We need the part that holds a camera turret in the open front end of an unmanned aircraft's fuselage.

Datum: the turret's seat, square to the fuselage axis.
- The turret has a mounting ring 124 mm across and 4 mm thick, whose rear face lies on the datum. Four M4 screws pass through it on a 114 mm circle, at 28, 72, 208 and 252 degrees from horizontal, counted anticlockwise from the right as seen from ahead. They reach 6 mm behind the datum.
- Behind the ring, a housing with its connector goes in from the front. It needs a 69 mm passage.
- The fuselage skin starts 5 mm ahead of the datum, with an inside radius of 64.8 mm. 12 mm behind the datum the inside is 64.3 mm at the sides, 64.8 above and 68.3 below.

The turret weighs 1.3 kg. Take 20 g downward in a landing, acting 82 mm ahead of the datum. The turret comes off for service. 60 a year.

The landing puts 1.3 × 9.81 × 20 = 255 N on the frame, and 21 N m about its seat. The four screws lie on a slant, two at the upper right and two at the lower left, so their forces must balance sideways as well as by height. The worst one, at 72 degrees, then pulls 233 N.

The skin isn't quite round behind the seat, and a turned ring would miss it below. Sintered PA12 follows it at no extra cost and needs no tool at 60 a year.

A 3 mm plate carries the turret. Its rim stands 4 mm forward round the mounting ring with 0.2 mm of room all round, so the ring is centred before any screw goes in. A skirt 2.5 mm thick runs aft, which makes the bond to the skin 16 mm long in all.

Bosses 11 mm across and 9 mm deep take M4 inserts, since the screws are undone in service and nylon threads would wear. The 76 mm opening passes the housing and its connector with 3.5 mm to spare on each side.

CAD program (FreeCAD, mm):

```python
"""Nose frame.

The fuselage axis is y, which points aft; z points up, and x to the right as seen from ahead. The turret's seat is at y = 161.
"""

import math
import FreeCAD as App
import Part
from FreeCAD import Vector

GLUE = 0.1
SHELL = 1.2
COAMING = 3.8
DRAFT = 3
HULL = [(156, 66, 66, 66, 2, 2), (200, 65, 66, 75, 2.2, 2.3), (270, 65, 65, 90, 3, 3.1), (340, 66, 64, 96, 3.6, 3.8),
        (560, 68, 63, 96, 3.7, 3.8), (700, 70, 62, 86, 3.4, 3.4), (785, 69, 60, 75, 3.1, 3.1), (870, 62, 56, 63, 3, 2.8),
        (962, 56, 51, 52, 2.8, 2.5), (1005, 48, 46.5, 46, 2.4, 2.3), (1052, 41, 41, 41, 2, 2), (1114, 35, 35, 35, 2, 2)]
RING_Y = HULL[0][0]
TAIL_Y = HULL[-1][0]
SLOT_TURN = 50
HOUSING_Y = 160
TURRET_RING_D = 124
TURRET_PCD = 114
TURRET_RECESS = 1
TURRET_BOLT_TURN = 22  # degrees: two of the four M4 lie so far to each side of SLOT_TURN, and the other two opposite them
UPPER, LOWER = 1, -1


def sin(degrees):
    return math.sin(math.radians(degrees))


def cos(degrees):
    return math.cos(math.radians(degrees))


def tan(degrees):
    return math.tan(math.radians(degrees))


def steps(start, end, count):
    return [start + (end - start) * k / count for k in range(count + 1)]


def row_at(rows, at):
    """The row between the given ones, on curves that never overshoot them."""
    rates = [[(v - u) / (b[0] - a[0]) for u, v in zip(a, b)] for a, b in zip(rows, rows[1:])]
    slopes = [rates[0], *([2 * p * q / (p + q) if p * q > 0 else 0 for p, q in zip(a, b)] for a, b in zip(rates, rates[1:])), rates[-1]]
    k = min(max(sum(r[0] <= at for r in rows) - 1, 0), len(rows) - 2)
    h = rows[k + 1][0] - rows[k][0]
    t = (at - rows[k][0]) / h
    return [(1 + 2 * t) * (1 - t) ** 2 * a + t * (1 - t) ** 2 * h * p + t * t * (3 - 2 * t) * b + t * t * (t - 1) * h * q
            for a, b, p, q in zip(rows[k], rows[k + 1], slopes[k], slopes[k + 1])][1:]


def hull_at(y, u, face):
    """A point of the fuselage: u runs from its right side over the top or the belly to its left."""
    half, top, bottom, *square = row_at(HULL, y)
    high, n = (top, square[0]) if face == UPPER else (bottom, square[1])
    c, s = cos(180 * u), sin(180 * u)
    r = (abs(c) ** n + abs(s) ** n) ** (-1 / n)
    return Vector((half - tan(DRAFT) * min(n - 2, 1) * high * s * r) * c * r, y, face * high * s * r)


def normal_at(y, u, face):
    """Points out of the surface."""
    along = hull_at(y + 1e-3, u, face) - hull_at(y - 1e-3, u, face)
    across = hull_at(y, u + 1e-4, face) - hull_at(y, u - 1e-4, face)
    along.normalize()
    across.normalize()
    normal = along.cross(across)
    normal.normalize()
    return normal * face


def under(y, u, face, inset):
    """The point inset under the surface, within the plane of its section."""
    point, normal = hull_at(y, u, face), normal_at(y, u, face)
    lean = normal.y
    return point - Vector(normal.x, 0, normal.z) * (inset / (1 - lean * lean))


def spline(points):
    curve = Part.BSplineCurve()
    curve.interpolate(Points=points, Parameters=[float(k) for k in range(len(points))])
    return curve.toShape()


def hull_loop(y, inset=0.0):
    upper, lower = ([under(y, u, face, inset) for u in steps(0, 1, 18)] for face in (UPPER, LOWER))
    upper[0], upper[-1] = (Vector(p.x, y, 0) for p in (upper[0], upper[-1]))
    return Part.Wire([spline(upper), spline([upper[0], *lower[1:-1], upper[-1]])])


def hull(inset=0.0):
    """The fuselage, or the room that lies inset under its skin; it runs a little past both ends."""
    loops = [hull_loop(y, inset) for y in steps(RING_Y - 6, TAIL_Y + 6, 27)]
    return Part.makeLoft(loops, True, False, False, 8)


RIGHT, LEFT = 1, -1
SIDES = (RIGHT, LEFT)
FORE = App.Rotation(Vector(1, 0, 0), 90)


def ring_of(diameter, count, start=0):
    return [App.Placement(Vector(0, 0, 0), App.Rotation(Vector(0, 0, 1), start + 360 * k / count))
            * App.Placement(Vector(diameter / 2, 0, 0), App.Rotation()) for k in range(count)]


def block(x0, x1, y0, y1, z0, z1):
    return Part.makeBox(x1 - x0, y1 - y0, z1 - z0, Vector(x0, y0, z0))


def barrel(place, diameter, start, end):
    """A cylinder along the place's z."""
    return Part.makeCylinder(diameter / 2, end - start, Vector(0, 0, start)).transformed(place.toMatrix())


NOSE_FRAME_AT = App.Placement(Vector(0, HOUSING_Y + TURRET_RECESS, 0), FORE)
TURRET_BOLTS = [place for k in SIDES for place in ring_of(TURRET_PCD, 2, SLOT_TURN + k * TURRET_BOLT_TURN)]

y = NOSE_FRAME_AT.Base.y
frame = block(-80, 80, RING_Y + 1, y + 12, -80, 80).common(hull(SHELL + GLUE))
frame = frame.cut(barrel(NOSE_FRAME_AT, TURRET_RING_D + 0.4, 0, 10))
frame = frame.cut(block(-80, 80, y + 3, y + 20, -80, 80).common(hull(COAMING)))
frame = frame.fuse([barrel(NOSE_FRAME_AT * p, 11, -9, -1) for p in TURRET_BOLTS]).removeSplitter()
frame = frame.cut([barrel(NOSE_FRAME_AT * p, 5, -10, 1) for p in TURRET_BOLTS])
frame = frame.cut(barrel(NOSE_FRAME_AT, 76, -10, 1))

result = frame
Part.show(result)
```
